- The four keys of a keypad on a robot's wrist, pressed by bare or gloved fingers. One is held down while the arm is led by hand, and must be found by touch.
- Datum: the underside of the pad's circuit board, in the pad's middle. The board is 1 mm thick; its switches stand 2.1 mm above it at (0, 3.7), (0, −11) and (±12, −6).
- The pad's shell has its inner face at 6.0 and its outer face at 7.5.
- Windows in it: a round one, Ø14.5, over the first switch, for hand guiding; a four-sided one over the second, y from −14.75 to −6.75; and two five-sided ones over the others, from 7.4 to 15.25 mm each side of the middle.
- Two shell posts, Ø2.7, pass down to the board at (±8.4, −15).
- Two L-shaped light guides hang 1.5 mm below the shell's inner face, one each side. One arm comes down to y = 4.0, between 12.2 and 16.5 mm from the middle; the other runs in to 4.7 mm from the middle, between y = 11.5 and 15.8.
- Splashes and dust; 1,500 pads a year.

One moulding makes all four keys, so there are no loose caps or springs, and the sheet between them closes the windows from behind. EPDM stands weather and flexes enough to be the spring.

The sheet is 0.8 mm thick and lies against the shell's inner face. The keys rise from it through the windows with 0.25 mm of play all round, and stand 0.8 mm proud so that a glove finds them. The hand-guiding key is round, Ø14, with a dish 0.6 mm deep that marks it to the touch.

Under each key a Ø2.5 pip reaches down to 3.3 mm. That is 0.2 mm above its switch, so the mat doesn't press the switch at rest. Two holes of Ø2.62 grip the shell's posts and hold the mat in place while the pad is put together.

After that, glue holds it: a line of cyanoacrylate gel about 0.5 mm wide, all along the sheet's outer edge. Without it nothing keeps the sheet against the shell, and splashes get past. The glue must stay clear of the windows, where the sheet reaches only 1.25 mm past the round one. If it ran up to them, only the 0.25 mm of play would flex, and at a shear modulus of some 0.8 MPa the hand-guiding key would take about 0.8 × 44 × 0.8 × 0.2 / 0.25 = 23 N just to reach its switch.

CAD program (OpenSCAD, mm):

```openscad
/* Key mat. */

$fn = 96;

PAD_HEIGHT = 7.5;
PAD_WALL = 1.5;
PAD_BOARD = 1;
PAD_POST = 2.5;
MAT = 0.8;
PAD_POSTS = [[0, 15.5], [-8.4, -15], [8.4, -15]];
GUIDE_KEY = 7;
GUIDE_KEY_AT = 3.7;
GUIDE_DISH = 5;
GUIDE_DISH_DEPTH = 0.6;
MIDDLE_KEY = [[-6, -14.5], [6, -14.5], [3.5, -7], [-3.5, -7]];
SIDE_KEY = [[10.8, -14.5], [15, -14.5], [15, 2], [10.8, 2], [7.6, -5]];
KEY_PROUD = 0.8;
SWITCHES = [[0, GUIDE_KEY_AT], [0, -11], [-12, -6], [12, -6]];
SWITCH_HEIGHT = 2.1;
SWITCH_GAP = 0.2;

KEY_CORNER = 1;
KEY_EDGE = 0.5;
eps = 0.01;

web = PAD_HEIGHT - PAD_WALL - MAT;
key_top = PAD_HEIGHT + KEY_PROUD;
ball = (pow(GUIDE_DISH, 2) + pow(GUIDE_DISH_DEPTH, 2)) / (2 * GUIDE_DISH_DEPTH);

function unit(v) = v / norm(v);

// Centre of the arc of radius r that rounds the corner at p, between its neighbours a and b.
function corner_centre(a, p, b, r) =
    let (u = unit(a - p), v = unit(b - p))
    p + (u + v) * r / abs(u[0] * v[1] - u[1] * v[0]);

// A round key with its top edge filleted.
module round_key(r) {
    z0 = web + MAT - eps;
    rotate_extrude()
        polygon(concat(
            [[0, z0], [r, z0]],
            [for (k = [0:12])
                [r - KEY_EDGE + KEY_EDGE * cos(k * 7.5),
                 key_top - KEY_EDGE + KEY_EDGE * sin(k * 7.5)]],
            [[0, key_top]]
        ));
}

// A convex key with rounded corners and its top edge filleted.
module key(outline) {
    n = len(outline);
    hull()
        for (k = [0:n - 1])
            translate(corner_centre(outline[(k + n - 1) % n], outline[k],
                                    outline[(k + 1) % n], KEY_CORNER))
                round_key(KEY_CORNER);
}

module mat() {
    translate([0, 0, web])
        linear_extrude(MAT)
            difference() {
                union() {
                    translate([0, -7])
                        offset(r = 4)
                            square([34 - 2 * 4, 21.6 - 2 * 4], center = true);
                    translate([0, GUIDE_KEY_AT])
                        circle(GUIDE_KEY + 1.5);
                }
                for (k = [1, 2])
                    translate(PAD_POSTS[k])
                        circle(PAD_POST / 2 + 0.06);
            }
}

// The spherical dish, carried a little past its rim.
module dish() {
    rim = GUIDE_DISH + 0.1;
    reach = asin(rim / ball);
    rotate_extrude()
        polygon(concat(
            [for (k = [0:12])
                [ball * sin(reach * k / 12),
                 ball - GUIDE_DISH_DEPTH - ball * cos(reach * k / 12)]],
            [[rim, 1], [0, 1]]
        ));
}

difference() {
    union() {
        mat();
        key(MIDDLE_KEY);
        key(SIDE_KEY);
        mirror([1, 0, 0]) key(SIDE_KEY);
        translate([0, GUIDE_KEY_AT, 0]) round_key(GUIDE_KEY);

        switch_top = PAD_BOARD + SWITCH_HEIGHT + SWITCH_GAP;
        for (at = SWITCHES)
            translate([at[0], at[1], switch_top])
                cylinder(d = 2.5, h = web - switch_top + eps);
    }
    translate([0, GUIDE_KEY_AT, key_top]) dish();
}
```
